- Turns a gear motor's rotation into the swing of a door-lock hook.
- Datum: motor axis, with z = 0 at the hook's mid-plane.
- Motor shaft: 8 mm with a flat 3 mm from its axis, coming from above; the flat runs from z 31 down to z 19. It gives 3.5 N·m and must not be loaded sideways.
- Fixed bronze bush: 16 mm bore, z 17 to 33.
- Hook: 15 mm thick, may float 0.4 mm up or down. Its pivot is 46.4 mm from the motor axis, and a radial slot in its tail takes a 6 mm steel dowel, which this part carries.
- The hook must swing 30°, with the drive at dead centre at both ends.
- The door plate lies 21 mm from the motor axis.
- 3,000 a year, two strokes each cycle.

Dead centre at both ends means that the dowel's path just touches the slot's line there. That fixes the throw: 46.4 × sin 15° = 12 mm. Full torque then puts 3.5 / 0.012 = 290 N on the dowel in mid-stroke. Toward the ends the lever shortens and the force grows: if the hook jams 1° short of an end, the lever is 4.3 mm and the dowel takes 820 N.

That force would bend the motor's shaft, so the crank has its own journal in the bush: 15.95 mm in diameter and 14 mm long. The bore is 0.1 mm larger than the shaft all round and has two flats, 6.2 mm across. With this play a single flat would drive on one edge, 2.53 mm off the axis, and full torque would press the shaft sideways with up to 3.5 / 0.00253 = 1,380 N, which it must not bear. Two flats drive on opposite edges, which push as a pair with 690 N each. The shaft needs a second flat to match, opposite the first, as long and also 3 mm from the axis; this is asked of the motor's designer. It must be settled before the part is made, as the crank does not go on a shaft with one flat.

The flats lie square to the throw, so the bore can slide along them and leave the dowel's 290 N in mid-stroke to the bush, less friction: at a coefficient of 0.15 the two edges can keep up to 0.15 × 2 × 690 = 210 N of it on the shaft. Across them a driven pair has no play. The motor must therefore be centred on the bush within 0.02 mm, less than the journal's 0.025 mm of play on the radius, or one edge drives alone again. The designer of the motor's mount is asked for M4 cap screws in plain 4.5 mm holes instead of countersunk ones, tightened while a plug gauge holds the shaft true in the bush. If the hook jams 1° short of an end, 770 N of the dowel's force acts across the flats, and the shaft takes all of it until the journal meets the bush. The ban on side load is thus not fully met; whether the shaft bears these loads is to be tested.

Below the journal is a disc, 36 mm across and 8.5 mm thick. It leaves 3 mm to the door plate and 3 mm of metal outside the dowel's hole. In height it has 0.3 mm to the bush and 0.3 mm to the hook at its highest. The hole is 5.98 mm for the press fit.

Brass C360 turns quickly and should last in the oiled bronze bush at this slow speed; its wear is to be tested. The bore's two flats are broached.

The part in build123d (millimetres):

```python
"""Crank. Here z = 0 is the disc's upper face, 16.7 above the hook's mid-plane."""

from build123d import *

THROW = 12
CRANK_D = 36
CRANK_T = 8.5
JOURNAL_D = 16
JOURNAL_L = 14
CRANK_PIN_D = 6
SHAFT_D = 8
SHAFT_FLAT = 3
SHAFT_PLAY = 0.1
PLAY = 0.05
CUT = Mode.SUBTRACT


def rod(d, start, end, mode=Mode.ADD):
    """A round along z."""
    with Locations((0, 0, (start + end) / 2)):
        Cylinder(d / 2, abs(end - start), mode=mode)


with BuildPart() as crank:
    rod(CRANK_D, -CRANK_T, 0)
    rod(JOURNAL_D - PLAY, 0, JOURNAL_L)
    chamfer(crank.edges().sort_by(Axis.Z)[-1], 0.5)
    with BuildSketch():
        Circle(SHAFT_D / 2 + SHAFT_PLAY)
        Rectangle(2 * (SHAFT_FLAT + SHAFT_PLAY), 2 * SHAFT_D, mode=Mode.INTERSECT)  # two flats, which drive as a pair
    extrude(amount=JOURNAL_L, both=True, mode=CUT)
    with Locations((THROW, 0)):
        Hole(CRANK_PIN_D / 2 - 0.01)

result = crank.part
```
